In our reflow oven, upright posts reach through slots in a 12 mm deck to carry work along a nitrogen tunnel. We need something to close each slot around its moving post, so that little nitrogen escapes into the cabinet below.

Take the post's axis at home, on the deck's underside, as datum: x along the line, y outward. The post stops at (0, 0), (340, 0), (340, 50) and (0, 50). It travels along y = 0 and along y at both ends, never straight between the two outer points. The slot follows that path, 26 mm wide.

The post is 20 mm thick, necked to 12 mm from 26 mm below the datum to 12 mm above. It also lifts 15 mm. It makes one round trip every 72 s and stands still for most of that time.

Under the deck, a frame ledge begins at y = 75 at its nearest, and moving slides come within 19 mm. Preheating plates at up to 260 °C, and work fresh from soldering at up to 360 °C, are about 90 mm or more higher, to one side. Expect flux vapour. Four per oven, 160 a year.

The seal has to give way to a post along a U-shaped path and close again behind it. A flat silicone sheet with a slit does that without moving parts, and silicone stands heat well. The temperature at the deck is still to be measured. At 160 a year I laser-cut it from 1.5 mm sheet, which needs no mould.

The sheet laps the slot by 10 mm all round, as a face for gluing it under the deck. That takes it to y = 73, 2 mm short of the ledge.

A 1 mm slit follows the post's path and leaves lips 12.5 mm wide. They fold into the 7 mm between neck and slot edge.

At each of the four stops is a 12.4 mm hole, 0.2 mm clear of the neck all round, so the lips lie flat while the post waits. The holes also give the slit round ends, where a sharp one would tear. With the post at a stop, three holes are empty. With the slit they leave about 800 mm² open, against 12,000 mm² for the bare slot.

The part in CadQuery (millimetres):

```python
"""Slot seal. Its lips close a post's slot in the deck, and part round the post as it passes.
It is drawn upward from z = 0, but in place it lies under the deck, from the datum to 1.5 below it."""

import cadquery as cq

PITCH = 340
SMALL_CYLINDER = (25, 50, 39.5, 89, 26, 5, 10, 6, 8, 16)  # the air cylinder (ISO 21287) that moves the post along y; its stroke comes second
POST_SLOT = 26
SPREAD = SMALL_CYLINDER[1]
SLOT_SEAL, POST_NECK = (10, 1.5, 1), (12, 8, 46)


def post_slot(r):
    """The outline at r round the way of a post."""
    return [(-r, -r), (PITCH + r, -r), (PITCH + r, SPREAD + r), (PITCH - r, SPREAD + r), (PITCH - r, r), (r, r), (r, SPREAD + r), (-r, SPREAD + r)]


lap, thick, slit = SLOT_SEAL

seal = (
    cq.Workplane("XY")
    .polyline(post_slot(POST_SLOT / 2 + lap))
    .close()
    .extrude(thick)
    .edges("|Z")
    .fillet(10)
)
slits = cq.Workplane("XY").polyline(post_slot(slit / 2)).close().extrude(thick)
necks = (
    cq.Workplane("XY")
    .pushPoints([(x, y) for x in (0, PITCH) for y in (0, SPREAD)])
    .circle((POST_NECK[0] + 0.4) / 2)
    .extrude(thick)
)

result = seal.cut(slits).cut(necks)
```
